A forging manipulator pulls itself along toothed racks beside its rails. Racks wear, so each length must come off without cutting; your part is what it is fixed to.

- **Rack:** 2,198 mm long, 105 mm high and 90 mm thick, standing on a steel sole plate. The next one follows at a pitch of 2,199 mm.
- **Its holes:** four for M20 screws at 330 and 990 mm either side of its middle, and one for a 25 mm dowel at the middle. All lie 30 mm above the sole plate.
- **Load:** up to 73 kN along the rack, either way. The teeth also press it down onto the sole plate.
- **Room:** 60 mm behind the rack's back face, up to the track's end buffers, and 105 mm in height.

It sits in a floor channel with scale and water. Yearly need: 96.

The rack already stands on the sole plate, so this part only has to back it up and stop it from sliding. A length of 60 x 40 mm flat bar in S355 does that. It is sawn to 2,159 mm, drilled, tapped, welded to the sole plate and then painted. The face against the rack stays bare, since paint there would creep and slacken the screws.

The 40 mm thickness gives the M20 threads a full two diameters. The holes lie at mid-height, 30 mm up, to match the rack. Four M20 screws of class 10.9 clamp with about 160 kN each. At a friction of 0.15 they hold 96 kN, more than the 73 kN thrust, so the dowel locates and needn't carry the drive.

The dowel hole is reamed together with the rack, after a gauge has set the tooth pitch across the joint to the next length. Each bar ends 20 mm short of its rack's pitch, which leaves 40 mm between neighbours.

The model, in build123d:

```python
"""Rack seat. x runs along the rack from its middle, y up from the rack's top; the sole plate lies at y = -105."""

from math import pi
from build123d import *

RAIL_H = 105
MODULE = 20
RACK_TEETH = 35
RACK_L, RACK_SEAT, RACK_DOWEL, RACK_HOLE_Z = RACK_TEETH * pi * MODULE, (40, 60), (25, 120), -75
RACK_SCREWS = [(u, RACK_HOLE_Z) for u in (-990, -330, 330, 990)]
UP = (Align.CENTER, Align.CENTER, Align.MIN)


def holes(d, *points, plane=Plane.XY):
    """Through holes, square to the plane. A tapped hole has its thread's major diameter."""
    with Locations(plane), Locations(*points):
        Hole(d / 2)


with BuildPart() as part:
    with Locations((0, RACK_SEAT[1] / 2 - RAIL_H)):
        Box(round(RACK_L) - 40, RACK_SEAT[1], RACK_SEAT[0], align=UP)
    holes(20, *RACK_SCREWS)
    holes(RACK_DOWEL[0], (0, RACK_HOLE_Z))  # reamed with the rack, once a gauge has set the pitch across the joint

result = part.part
```
